A roller chain links the two wheels on each side of a robot. An idler sprocket presses its upper run down to take up wear. Design the plate that carries the idler and sets its height.

- Datum: the idler's axis in its highest position
- The plate lies against the hull's side wall, which has two M8 threads straight above the datum, at 55 and 90 mm
- The idler must be adjustable downward by 55 mm and stay put once set
- Its post, 22 mm across at the foot, stands on the plate at the idler's axis; the chain runs 33.5 mm from the wall
- With the idler fully down, a taut chain pushes it up with as much as 2.3 kN
- A ledge closes the space 230 mm above the datum
- Adjusted by hand through a hatch; damp air, chain oil
- Yearly need: 100

A slotted plate under two screws is the simplest adjuster that a hand can work through a hatch: push it down until the chain is taut, then clamp.

The slot is 10 mm wide. Its end centres lie 55 and 145 mm above the idler: the lower screw's height at the top of the travel, and the upper screw's height plus 55 mm at the bottom. Both screws therefore clamp at every setting. The plate is 36 mm wide and runs from 18 mm below the idler to 163 mm above, well under the ledge.

The chain pulls 28.7 mm off the plate's middle, so 2.3 kN bends it with 66 Nm. Across the slot, 26 × 9.53² / 6 = 394 mm³ gives 168 MPa, under three quarters of the yield of S235. That settles the 9.53 mm plate.

It is laser-cut steel, so that the post can be welded on, and it is zinc-plated afterwards.

CAD program (build123d, mm):

```python
"""Tensioner slide. Its origin is the idler's axis. It is pushed down until the chain is taut, and clamped."""

from build123d import *

T95 = 9.53
TENSIONER_TRAVEL = 55
SLIDE_WIDTH, SLIDE_CLAMPS = 36, (55, 90)  # the screws' heights above the idler

low, high = SLIDE_CLAMPS[0], SLIDE_CLAMPS[1] + TENSIONER_TRAVEL
with BuildPart() as part:
    with BuildSketch():
        with Locations((0, high / 2)):
            RectangleRounded(SLIDE_WIDTH, high + SLIDE_WIDTH, 6)
        with Locations((0, (low + high) / 2)):
            SlotCenterToCenter(high - low, 10, rotation=90, mode=Mode.SUBTRACT)
    extrude(amount=T95)

result = part.part
```
